- Where it sits: behind a robot's elbow housing, under a cover, where the wiring enters the hollow forearm drive.
- What it does: holds the wire bundle on the forearm's axis, so that the bundle only twists as the forearm turns ±190°. It also carries two pairs of 12-way plugs.
- Datum: the forearm axis and the housing's rear face. The only fixing is an M5 thread in that face, 44 to the right of the axis, seen from behind, and 37 below it. Round the thread stands a boss 15 across, joined to the housing's floor; from there to the axis the housing is open.
- The bundle is tied on the axis, 12 behind the face. The plugs hang about 37 behind it and 30 below the axis, one 13 to each side.
- A motor fills the space more than 46 to the right and 12 above the axis.
- Pull on the plugs: up to 20 N.
- 100 a year.

The single thread is well off the axis and the bundle needs support right under it, so the part is an arm that reaches across and then back. It is cut from 2 mm DC01 by laser, bent twice and zinc plated.

The first leg is clamped flat on the boss round the screw, crosses the housing's open back to just below the axis, and stays under the motor. There a 12 mm wide neck turns rearward, with its top 4 mm below the axis. The bundle lies on the neck and is tied round it.

The second bend turns the sheet down into a tab 51 wide and 20 high, about 30 behind the face. Both plug pairs are tied to it side by side.

A pull of 20 N at the plugs bends the root of the neck, 33 mm away, with 660 / (12 × 2²/6) = 82 MPa, below DC01's yield of at least 140. The same pull twists the leg, which is free past the boss and 11 mm wide at its narrowest, with 20 × 36 / (0.29 × 11 × 2²) = 56 MPa of shear, below the 140 / √3 = 81 at which DC01 yields in shear.

CAD program (OpenSCAD, mm):

```openscad
// Tie bar. X = Y = 0 is the forearm's axis, with Y up and X to the left seen from behind. Z runs forward, and the housing's rear face is at Z = 2; ELBOW_REAR is that face's level in the housing's own frame.

$fn = 96;

CLEAR = 5.5;  // M5
TIE_BAR_TAP = [-44, -37];
t = 2;  // also the bends' inner radius
panel = [[-53, -45, 4], [-35, -45, 4], [-22, -19, 6], [6, -19, 3], [6, -8], [-32, -8, 8], [-53, -32, 4]];
edge = -8;  // the panel's edge that the flange hangs from
flange_width = 12;
flange_length = 23;
// its tab carries the wrist's plugs
tab = [[-6, 0], [6, 0], [6, 12], [24, 12, 3], [24, 32, 3], [-27, 32, 3], [-27, 12, 3], [-6, 12]];
lap = 1;  // how far the flange's ends run into the panel and the tab

function unit(v) = v / norm(v);

// The points of one corner, rounded if it has a radius.
function turn(before, corner, after) =
    let (here = [corner[0], corner[1]], r = len(corner) > 2 ? corner[2] : 0)
    r == 0 ? [here] :
    let (
        a = unit([before[0], before[1]] - here),
        b = unit([after[0], after[1]] - here),
        half = acos(a * b) / 2,
        centre = here + unit(a + b) * r / sin(half),
        start = here + a * r / tan(half) - centre,
        from = atan2(start[1], start[0]),
        sweep = (180 - 2 * half) * sign(cross(-a, b)),
        steps = ceil(abs(sweep) * $fn / 360)
    )
    [for (i = [0:steps]) centre + r * [cos(from + sweep * i / steps), sin(from + sweep * i / steps)]];

// A face from corners (u, v) or (u, v, radius).
module outline(corners) {
    n = len(corners);
    polygon([for (i = [0:n - 1]) each turn(corners[(i + n - 1) % n], corners[i], corners[(i + 1) % n])]);
}

// One side of the folded sheet, in Y and Z, r from the bends' axes.
module fold_side(r) {
    hull()
        for (y = [edge - 10, edge], z = [-t - flange_length, -t])
            translate([y, z]) circle(r);
}

module flange() {
    rotate([90, 0, 90])
        linear_extrude(flange_width, center = true)
            intersection() {
                difference() {
                    fold_side(2 * t);
                    fold_side(t);
                }
                translate([edge - lap, -50]) square([20, 100]);
            }
}

union() {
    linear_extrude(t)
        difference() {
            outline(panel);
            translate(TIE_BAR_TAP) circle(d = CLEAR);
        }
    flange();
    translate([0, edge, -2 * t - flange_length])
        rotate([180, 0, 0])
            linear_extrude(t) outline(tab);
}
```
